Please design the right half of a mobile robot's outer skin. Origin on the floor at the robot's middle, x forward, y left, z up. The body is 800 by 660 mm with 100 mm corners; the halves meet at y = 0.

A separate flange ring closes the top, at z = 223 to 225. Below sit two skirts, flush with the skin. The front one's upper edge is at z = 107, slopes from x = 262 down to z = 72 at x = 230, and ends at x = 196. The rear one's is at z = 72 up to x = -196, with a door rising to z = 214 within 162 mm of the centre. At x = ±150, y = -317, shoulder screws hang from the base plate (underside z = 32) with a 7 mm neck and 4 mm of grip.

A stop button with a 16 mm neck sits in front at y = -190, z = 190. A 36 mm switch knob behind the rear face, at y = -192, z = 144, must be reached; it is turned by a bar across its face, 8 mm wide and 12 mm high, which ends 6 mm inside the skin's outer face. Push load 250 N; 120 a year.

One sheet of 2 mm S235 wraps the side and half of each end. It is laser-cut flat, the foot is folded, and then both corners are rolled to 100 mm outside. At 120 a year a pressing tool would not pay.

The lower edge follows skirts and door with a 1 mm seam. Between the skirts the skin reaches down to a foot, 390 mm long and 20 mm wide. Its two 8 mm slots are open inward, so the shell slides sideways onto the shoulder screws and needs no screwing from below. The foot hangs at z = 29 to 31, 1 mm clear of the base plate and of the screw heads, so it goes on without forcing.

A 16.2 mm hole takes the stop button. The knob gets a 44 mm hole, 4 mm larger all round. No finger fits into that gap, but the hole leaves 18 mm on each side of the bar, so fingers can turn it while the knob stays behind the skin. Over the door only a 10 mm strip remains, which relies on the ring.

The part in FreeCAD (millimetres):

```python
"""Right shell."""

import FreeCAD as App
import Part
from FreeCAD import Vector
import math

LENGTH, WIDTH, CORNER = 800, 660, 100
SHELL_Z, SHELL_TOP, SEAM = 30, 225, 1
HUNG_Z, HANGER_SLOT = 29, 8  # the feet of shells and rear skirt slide onto shoulder screws, 1 clear of the base plate
DOOR_Y, DOOR_TOP = 162, 214  # the rear skirt's middle rises to cover the battery bay
SHEET, BEND_R, FLANGE = 2, 2, 20
SKIRT_X, SKIRT_LOW, SKIRT_TOP, SKIRT_RISE = 196, 72, 107, (230, 262)
BUMPER_Z = 53
STOP_BUTTON = (190, 190)
ISOLATOR = (192, 144)
ISOLATOR_HOLE = 44
X, Y, Z = Vector(1, 0, 0), Vector(0, 1, 0), Vector(0, 0, 1)
EDGE_Y = WIDTH / 2 - 13
SHELL_HANGERS = [(-150, -EDGE_Y), (150, -EDGE_Y)]
BEND_TOP = BEND_R + SHEET


def rounded_block(inset, y_end):
    """A block as high as the shell, inset from its outside, with round corners at the low y side."""
    x, y = LENGTH / 2 - inset, -WIDTH / 2 + inset
    height = SHELL_TOP - SHELL_Z
    block = Part.makeBox(2 * x, y_end - y, height, Vector(-x, y, SHELL_Z))
    corners = [e for e in block.Edges
               if abs(e.CenterOfMass.y - y) < 0.01 and abs(e.CenterOfMass.z - SHELL_Z - height / 2) < 0.01]
    return block.makeFillet(CORNER - inset, corners)


def foot(origin, inward, length, width=FLANGE):
    """A flange folded in at the lower edge of a wall; origin is the middle of the outer corner."""
    along = inward.cross(Z)
    start = origin - along * (length / 2)

    def at(u, v):
        return start + inward * u + Z * v

    outer_mid = BEND_TOP - BEND_TOP * math.sqrt(0.5)
    inner_mid = BEND_TOP - BEND_R * math.sqrt(0.5)
    section = Part.Wire([
        Part.Arc(at(0, BEND_TOP), at(outer_mid, outer_mid), at(BEND_TOP, 0)).toShape(),
        Part.LineSegment(at(BEND_TOP, 0), at(width, 0)).toShape(),
        Part.LineSegment(at(width, 0), at(width, SHEET)).toShape(),
        Part.LineSegment(at(width, SHEET), at(BEND_TOP, SHEET)).toShape(),
        Part.Arc(at(BEND_TOP, SHEET), at(inner_mid, inner_mid), at(SHEET, BEND_TOP)).toShape(),
        Part.LineSegment(at(SHEET, BEND_TOP), at(0, BEND_TOP)).toShape(),
    ])
    return Part.Face(section).extrude(along * length)


def open_slots(spots):
    """Slots in a hung foot that run out from the spots along y."""
    slots = []
    for x, y in spots:
        slots.append(Part.makeCylinder(HANGER_SLOT / 2, SHEET, Vector(x, y, HUNG_Z)))
        slots.append(Part.makeBox(HANGER_SLOT, FLANGE, SHEET, Vector(x - HANGER_SLOT / 2, y, HUNG_Z)))
    return slots


def door(gap=0):
    """The cover of the battery bay"""
    y, top = DOOR_Y + gap, DOOR_TOP + gap
    block = Part.makeBox(2 * SHEET, 2 * y, top - BUMPER_Z, Vector(-LENGTH / 2, -y, BUMPER_Z))
    corners = [e for e in block.Edges
               if abs(e.CenterOfMass.z - top) < 0.01 and abs(e.CenterOfMass.x + LENGTH / 2 - SHEET) < 0.01]
    return block.makeFillet(5 + gap, corners)


half, tab = LENGTH / 2, SKIRT_X - SEAM
elevation = [(-half - 1, SHELL_TOP), (-half - 1, SKIRT_LOW + SEAM), (-tab, SKIRT_LOW + SEAM), (-tab, HUNG_Z + BEND_TOP), (tab, HUNG_Z + BEND_TOP), (tab, SKIRT_LOW + SEAM),
             (SKIRT_RISE[0] - SEAM / 2, SKIRT_LOW + SEAM), (SKIRT_RISE[1] - SEAM / 2, SKIRT_TOP + SEAM), (half + 1, SKIRT_TOP + SEAM), (half + 1, SHELL_TOP)]
points = [Vector(x, -WIDTH, z) for x, z in elevation]
elevation_block = Part.Face(Part.makePolygon(points + points[:1])).extrude(Y * (2 * WIDTH))

shell = rounded_block(0, -SEAM / 2).cut(rounded_block(SHEET, SHEET))
shell = shell.common(elevation_block)
shell = shell.cut(door(SEAM))
shell = shell.fuse(foot(Vector(0, -WIDTH / 2, HUNG_Z), Y, 2 * tab)).removeSplitter()

cutters = open_slots(SHELL_HANGERS)
cutters.append(Part.makeCylinder(16.2 / 2, 10, Vector(half - 5, -STOP_BUTTON[0], STOP_BUTTON[1]), X))
cutters.append(Part.makeCylinder(ISOLATOR_HOLE / 2, 10, Vector(-half - 5, -ISOLATOR[0], ISOLATOR[1]), X))  # fingers reach the knob of the isolator or the brake release
for cutter in cutters:
    shell = shell.cut(cutter)

result = shell.removeSplitter()
Part.show(result)
```
